Two motor driver boards have to stand upright in the lower frame, one above the other, carried by a single 60 mm square steel post. They face right. The mounting surface is the post's right side; measure forward from the post's front edge and up from the floor.

Each board is 200 mm long, laid horizontally, and 140 high. Their centres are 110 mm forward, at heights of 320 and 470. Each sits on six press-in standoffs, 8 mm long overall with a 4.2 mm body, pressed in from behind: three columns 94 mm apart and two rows 128 mm apart. The solder side needs at least 5 mm of air.

Wiring comes down in front of the boards and is tied there on 19 mm adhesive mounts, so leave about 60 mm of surface for it. The boards are light; the real load is someone pushing plugs home. The post's frame is welded and then coated. We need 40 a year, one for each station.

Only one post is near, so this is a plate that sticks out from it like a flag. It laps the post by 40 mm over its full height of 320 and is welded there. The free part reaches 275 mm forward.

Pushing on a plug would move a flat sheet most at its free edge. I fold that edge back to an overall depth of 18 mm, with an inside bend of 2. It turns away from the boards, so it is not in the way of cables or fingers.

The fold keeps the edge straight, but it runs parallel to the weld and does not stiffen the sheet where it bends from the post. There the plain section of 320 x 2 mm has to do. I reckon with a push of 50 N at the boards' front edge, 210 mm from the post. That is 10,500 N mm and 49 MPa, and DC01 yields at 140 or more. The sheet gives 3.4 mm there, and up to about twice that at a corner, and springs back.

The sheet is 2 mm DC01, which folds and welds well. A laser and a press brake make it without tooling of its own. Of the 8 mm standoffs, 2 are in the sheet, and 6 mm of air remain behind the boards.

Twelve 4.2 mm holes take the standoffs. The nearest column is 16 mm from the post, so they can be pressed in from behind. In front of the boards there is a 65 mm strip for the tie mounts.

The model, in CadQuery:

```python
"""Board plate.

The origin is on the post's right side, midway between the boards' centres: 110 forward of the post's front edge and 395 above the floor.
x points forward, y up and z to the right, toward the boards.
"""

import cadquery as cq

STANDOFF_D = 4.2
BOARD_PLATE_T = 2

# sheet with one square corner, bent to an inside radius of one thickness
plate = (
    cq.Workplane("XZ")
    .polyline([
        (165, -16),
        (165, BOARD_PLATE_T),
        (-150, BOARD_PLATE_T),
        (-150, 0),
        (165 - BOARD_PLATE_T, 0),
        (165 - BOARD_PLATE_T, -16),
    ])
    .close()
    .extrude(160, both=True)
)
plate = plate.edges("|Y and >X and >Z").fillet(2 * BOARD_PLATE_T)
plate = plate.edges(cq.selectors.NearestToPointSelector((165 - BOARD_PLATE_T, 0, 0))).fillet(BOARD_PLATE_T)

# standoff holes for the two driver boards
holes = [(x, board + y) for board in (-75, 75) for x in (-94, 0, 94) for y in (-64, 64)]
result = plate.cut(
    cq.Workplane("XY", origin=(0, 0, -1))
    .pushPoints(holes)
    .circle(STANDOFF_D / 2)
    .extrude(BOARD_PLATE_T + 2)
)
```
